Each leg of a life-size animal figure has a 40 mm square steel post inside a soft foam cover, and this part holds the cover centred on the post 200 mm above the floor. The cover's hollow is round there, 84 mm in radius about the post's centre, and it is glued to the part, which carries up to 20 N of its weight and is slipped over the post from below before the post gets its foot. The leg doesn't move but may be damp inside, and 80 parts are needed a year, four to a figure.

A ring gives the foam an even bearing, and a spoke across it reaches the post. Both come from one length of 5 mm S235 rod, bent, welded and then painted.

The ring's centreline radius is 82.5 mm, so its outside sinks 1 mm into the foam for the glue. The spoke runs 22.5 mm off centre, which lays it flat against the post's face for welding. A 14 mm bend leads it into the ring. The ring sweeps 340°, so that its end stays clear of that bend.

The spoke's other end is welded to the inside of the ring, which is then held on both sides. That end is cut square and runs out until its outer corner touches the ring; the opposite corner stands 1.4 mm off, which the weld fills. A spoke 1.8 mm shorter would stop short of the ring, by 1.7 mm at its nearest corner and 3.2 mm at the opposite one, which is too wide a gap for a sound weld on a 5 mm rod. With 10 N on each side, about 56 mm beyond the post, the rod sees 10 × 56 / 12.3 = 46 MPa.

CAD program (build123d, mm):

```python
"""Ankle hoop, about the post's centre; z = 0 is the middle of the rod, 200 mm above the floor. The spoke's free end is welded to the ring, which is so held on both sides."""

import math
from build123d import *

TUBE = 40
CAGE_ROD = 5
ROD_BEND = 14
LEG_HOOPS = ((200, 84), (400, 86), (600, 102))  # height above the floor, and radius of the cover's hollow there
GRIP = 1
Y = Vector(0, 1, 0)
ON_FOAM = CAGE_ROD / 2 - GRIP
SPOKE, RING_SWEEP = (TUBE + CAGE_ROD) / 2, 340


def leg_ring(k):
    """A leg hoop's radius; where its spoke, which crosses it along the post, starts at the ring and turns into it, and by how much."""
    r = LEG_HOOPS[k][1] - ON_FOAM
    # The outer corner of the spoke's free end touches the ring's inside
    back, reach = math.sqrt((r - CAGE_ROD / 2) ** 2 - (SPOKE + CAGE_ROD / 2) ** 2), math.sqrt((r - ROD_BEND) ** 2 - (SPOKE - ROD_BEND) ** 2)
    return r, back, reach, math.degrees(math.atan2(reach, SPOKE - ROD_BEND))


k = 0

r, back, reach, start = leg_ring(k)
with BuildPart() as hoop:
    with BuildLine() as line:
        spoke = Line((SPOKE, -back), (SPOKE, reach))
        JernArc(spoke @ 1, spoke % 1, ROD_BEND, start)
        CenterArc((0, 0), r, start, RING_SWEEP)
    with BuildSketch(Plane(spoke @ 0, z_dir=Y)):
        Circle(CAGE_ROD / 2)
    sweep(path=line.wire())

result = hoop.part
```
